Part wanted: an end closure for the hot-air channels at the two sides of a stove's firebox, which also keeps a loose baffle board from being pushed forward.

Datum: the point where a channel's underside meets the side wall, at the channel's front end. The channel reaches 40 mm out from the wall and 92 mm up. It is open at the front and must be closed tight.

The board is 32 mm thick and weighs 1.8 kg. Its front edge lies about 4 mm behind the channel's end, at heights 72 to 104. Its side edge is 44.5 mm from the wall, and the board can shift sideways by 4.5 mm either way. It only needs a stop against knocks from logs or a poker. The area is in the flame. Two per stove, one at each side, make 4,000 a year.

Closing the channel and stopping the board can be one flat plate, so nothing needs bending. It is laser cut from 3 mm S235 and welded over the channel's end. Turned over, the same blank fits the other side.

The plate is 40 mm wide, like the channel, but 110 mm high, so it stands 18 mm above it. From this upper part an ear 14 mm long and 16 mm high points into the firebox, at heights 94 to 110.

The ear reaches 54 mm from the wall. It overlaps the board's side by 9.5 mm, and still by 5 mm when the board has shifted fully away. In height it covers the top 10 mm of the board's front edge. The corners have a 1.5 mm radius.

The part in OpenSCAD (millimetres):

```openscad
// Channel cap. The origin is its lower corner at the wall, at mid-thickness: 1.5 mm in front of the channel's end.

$fn = 96;

DUCT = 3;
CHANNEL_Z = 360;
SIDE_DEEP = 40;
BAFFLE_STOP = [14, 16];  // an ear on each channel cap keeps the baffle against the back
BAFFLE_STOP_Z = 470;
ROUNDING = 1.5;

high = BAFFLE_STOP_Z - CHANNEL_Z;

// Rounds the outer and inner corners of a profile.
module rounded(r) {
    offset(r = r)
        offset(r = -2 * r)
            offset(delta = r)
                children();
}

module cap() {
    linear_extrude(height = DUCT, center = true)
        rounded(ROUNDING)
            polygon([
                [0, 0],
                [0, high],
                [-SIDE_DEEP - BAFFLE_STOP[0], high],
                [-SIDE_DEEP - BAFFLE_STOP[0], high - BAFFLE_STOP[1]],
                [-SIDE_DEEP, high - BAFFLE_STOP[1]],
                [-SIDE_DEEP, 0],
            ]);
}

cap();
```
